- Leads a twisting harness, 28 mm thick, through the hollow gear of a robot's elbow, and keeps the gear's grease from it.
- Datum: the outer end of its seat, a 50 mm bore, 25 deep, in the iron upper arm. It must be grease-tight there.
- From 61 to 142 a gear with a 53 mm bore turns round it at up to 1,225 rpm.
- From 144 to 151 a lip seal for a 50 mm shaft runs on it. The seal turns with the forearm, at 200°/s at most.
- Free space goes on to 168.
- A plastic bush, chosen to suit, lines the mouth at the datum.
- No load but the harness. 60 a year.

Seat and seal both want 50 mm, so the tube has one plain outside diameter. It is turned to 49.96, which leaves 0.02 all round for the adhesive that fixes and seals it in the arm, and 1.5 to the spinning gear.

The lip decides the material. Aluminium would wear under it, so the tube is C45. The lip rubs at only π × 50 × 200 / 360 = 87 mm/s, so I leave the steel unhardened.

The wall is 3.5 mm. That leaves a 43 mm bore, with room for the bush and a 28 mm harness that moves as it twists. The length is 160, 9 past the seal. The outer edge at the seat tapers by 0.5 over 1.5 mm. At the free end that would be too little for the lip: the end would still be 48.96 across, where a seal for a 50 mm shaft wants a lead-in that starts at 46.5, so it could catch the lip and cut it. The free end therefore tapers by 1.75 over 5 mm, to 46.46 across, which still ends 4 short of the seal. The inner edges are chamfered by 1.

The part in CadQuery (millimetres):

```python
"""J3 cable tube."""

import cadquery as cq

PLAY = 0.04

d = 50
length = 160

r, inner = (d - PLAY) / 2, d / 2 - 3.5
lead, lead_l = 1.75, 5  # taper of the free end, which spreads the seal's lip

result = (
    cq.Workplane("XZ")
    .polyline([
        (inner + 1, 0),
        (r - 0.5, 0),
        (r, 1.5),
        (r, length - lead_l),
        (r - lead, length),
        (inner + 1, length),
        (inner, length - 1),
        (inner, 1),
    ])
    .close()
    .revolve(360, (0, 0, 0), (0, 1, 0))
)
```
